- Covers the spinning pad of a floor scrubber, keeps spray in, and carries a foam safety bumper on its front.
- Datum: the pad's axis at floor level. The pad is 508 mm across, 25 mm thick, and rocks 2.5°.
- It rests on a steel deck plate whose top is 117 mm up, with four M5 threads: 112 mm to each side and 85 behind, 104 to each side and 85 ahead.
- On the deck stand a motor 110 mm across on the axis, and two uprights, 140 mm over their outsides, from 15 to 111 mm behind it. A water elbow, 16 mm over corners, sits 100 left and 25 behind.
- The bumper is glued on from 18 to 60 mm above the floor; its lead enters at the front, 44 mm up.
- Drive wheels begin 168 mm behind the axis and 197 mm to each side of it. Room above ends at 141 mm.
- A 7 J knock through the foam; water and detergent. 150 a year.

This is a large, thin dome in small numbers, so I form it from ABS sheet over a raised tool, then trim and drill it. An injection tool of this size would never pay at 150 a year.

The wall is 3 mm. The skirt leans in by about 3.4°, so the sheet comes off its tool, and the shoulder has a 45 mm radius where the sheet would otherwise thin. At the hem the outside radius is 281 mm, which leaves about 24 mm round the pad.

The top lies flat on the deck and is held by four screws. A slot 152 mm wide runs from the rear edge to 76 mm ahead of the axis, so the shroud can be put on from above after the motor and uprights are in place. The top is cut off straight 127 mm behind the axis, 40 mm short of the drive wheels. It can't go on over the pad: the deck lifts it by 45 mm, to 165, and the side sensors' brackets, which begin 142 mm behind the axis, hang down to 152. So the last 127 mm of the pad is bare from above, under the chassis.

A skirt that ended there too would leave 88 mm open at the hem in front of each tyre, which is 215 mm across and curves away below. So below 75 mm the skirt runs on in a tail at each side, to 195 mm behind the axis. The tails go straight back, 7 to 11 mm outside the tyres' outer faces, and pass them when the deck lifts. Their rear edges follow the tyres' round at 6.5 mm, and stop 20 mm short of it at the hem, so with the deck down a wheel still comes off sideways.

Between the wheels the shroud leaves the back open, and spray gets out there until a flap shuts it. I ask the chassis's designer for one of rubber, 380 mm wide, 265 mm behind the axis and from 10 to 55 mm above the floor, which is 11 mm behind the pad. The wheels' gearmotors and the cheeks that carry them come down to 61 mm there, so the flap hangs below them on a steel strip, with a lug at each side that is screwed to the two free rear M6 threads in the gearmotor's inner face. A 20 mm hole clears the water elbow and a 6 mm one takes the bumper's lead.

The model, in FreeCAD:

```python
"""Shroud."""

import FreeCAD as App
import Part
from FreeCAD import Vector
import math

DECK_Y = 715
SHROUD_R, SHROUD_TOP_R, SHROUD_Z, SHROUD_KNEE, SHROUD_HEM, SHROUD_REAR, SHROUD_T = 280, 248, 120, 82, 18, 588, 3
SHROUD_SLOT = 76
SHROUD_TAIL, SHROUD_TAIL_Z, SHROUD_TAIL_IN = 520, 75, 12  # the skirt's tails: their rear end, their top, and how far they lie inside the dome's widest
AXLE_Y, AXLE_Z, WHEEL_ROOM = 440, 107.5, 228  # the tyres are 215 across
NOZZLE = (-100, 690)
EDGE_Z = 44
CLEAR = {3: 3.4, 4: 4.5, 5: 5.5, 6: 6.6, 8: 9}
X, Y, Z = Vector(1, 0, 0), Vector(0, 1, 0), Vector(0, 0, 1)


def outline(p, radii):
    """A face with straights through the corners, each corner rounded by its radius."""
    spans, edges = [], []
    for k, r in enumerate(radii):
        if not r:
            spans.append((p[k], None, p[k]))
            continue
        a, b = (p[k - 1] - p[k]).normalize(), (p[(k + 1) % len(p)] - p[k]).normalize()
        half = a.getAngle(b) / 2
        leg, sag = r / math.tan(half), r / math.sin(half) - r
        spans.append((p[k] + a * leg, p[k] + (a + b).normalize() * sag, p[k] + b * leg))
    for k, (a, middle, b) in enumerate(spans):
        if middle is not None:
            edges.append(Part.Arc(a, middle, b).toShape())
        following = spans[(k + 1) % len(p)][0]
        if (following - b).Length > 1e-6:
            edges.append(Part.LineSegment(b, following).toShape())
    return Part.Face(Part.Wire(edges))


def both(points):
    """The corners of one half, and their mirror images."""
    return [*points, *((-p[0], *p[1:]) for p in points[::-1] if p[0])]


def beside(points, gap):
    """The run of corners (u, v, radius), turning left, that lies gap to the left of another."""
    p = [Vector(u, v, 0) for u, v, r in points]
    left = [Z.cross(b - a).normalize() for a, b in zip(p, p[1:])]
    moved = [c + (m + n) * (gap / (1 + m.dot(n))) for c, m, n in zip(p, [left[0], *left], [*left, left[-1]])]
    return [(c.x, c.y, r - gap if r else 0) for c, (u, v, r) in zip(moved, points)]


SHROUD_SCREWS = both([(112, 630), (104, 800)])


def shroud_form(inset=0):
    """The whole dome, with the tails' straight sides behind, from which the shroud is trimmed."""
    line = beside([(SHROUD_R + 1, SHROUD_HEM - 4, 0), (SHROUD_R - 3, SHROUD_KNEE, 45), (SHROUD_TOP_R, SHROUD_Z, 6), (0, SHROUD_Z, 0)], inset)
    profile = [*line, (0, line[0][1], 0)]
    dome = outline([Vector(u, 0, v) for u, v, r in profile], [r for u, v, r in profile]).revolve(Vector(0, 0, 0), Z, 360)
    section = both([(u - SHROUD_TAIL_IN, v, r) for u, v, r in line[:-1]])
    tails = outline([Vector(u, -290 - inset, v) for u, v, r in section], [r for u, v, r in section]).extrude(Y * (240 + inset))  # these sides pass outside the tyres
    return dome.fuse(tails).removeSplitter()


SHROUD_OPENING = outline(
    [
        Vector(-SHROUD_SLOT, SHROUD_REAR - DECK_Y - 20, 0),
        Vector(SHROUD_SLOT, SHROUD_REAR - DECK_Y - 20, 0),
        Vector(SHROUD_SLOT, SHROUD_SLOT, 0),
        Vector(-SHROUD_SLOT, SHROUD_SLOT, 0),
    ],
    (10, 10, SHROUD_SLOT, SHROUD_SLOT),
)

shroud = shroud_form().cut(shroud_form(SHROUD_T))
tail_y = SHROUD_TAIL - DECK_Y
shroud = shroud.common(Part.makeBox(600, 300 - tail_y, 200 - SHROUD_HEM, Vector(-300, tail_y, SHROUD_HEM)))

rear_y = SHROUD_REAR - DECK_Y
behind = outline(
    [
        Vector(-300, -300, SHROUD_TAIL_Z),
        Vector(-300, rear_y, SHROUD_TAIL_Z),
        Vector(-300, rear_y, 200),
        Vector(-300, -300, 200),
    ],
    (0, 10, 0, 0),
)
shroud = shroud.cut(behind.extrude(X * 600))  # only the tails go on behind the top
shroud = shroud.cut(Part.makeCylinder(WHEEL_ROOM / 2, 600, Vector(-300, AXLE_Y - DECK_Y, AXLE_Z), X))  # the tails follow the tyres' round, and a wheel comes off sideways
shroud = shroud.cut(SHROUD_OPENING.extrude(Z * 200))
for x, y in SHROUD_SCREWS:
    shroud = shroud.cut(Part.makeCylinder(CLEAR[5] / 2, 200, Vector(x, y - DECK_Y, 0)))
shroud = shroud.cut(Part.makeCylinder(10, 200, Vector(NOZZLE[0], NOZZLE[1] - DECK_Y, 0)))
shroud = shroud.cut(Part.makeCylinder(3, 40, Vector(0, 260, EDGE_Z), Y))  # the safety edge's lead

result = shroud.removeSplitter()
Part.show(result)
```
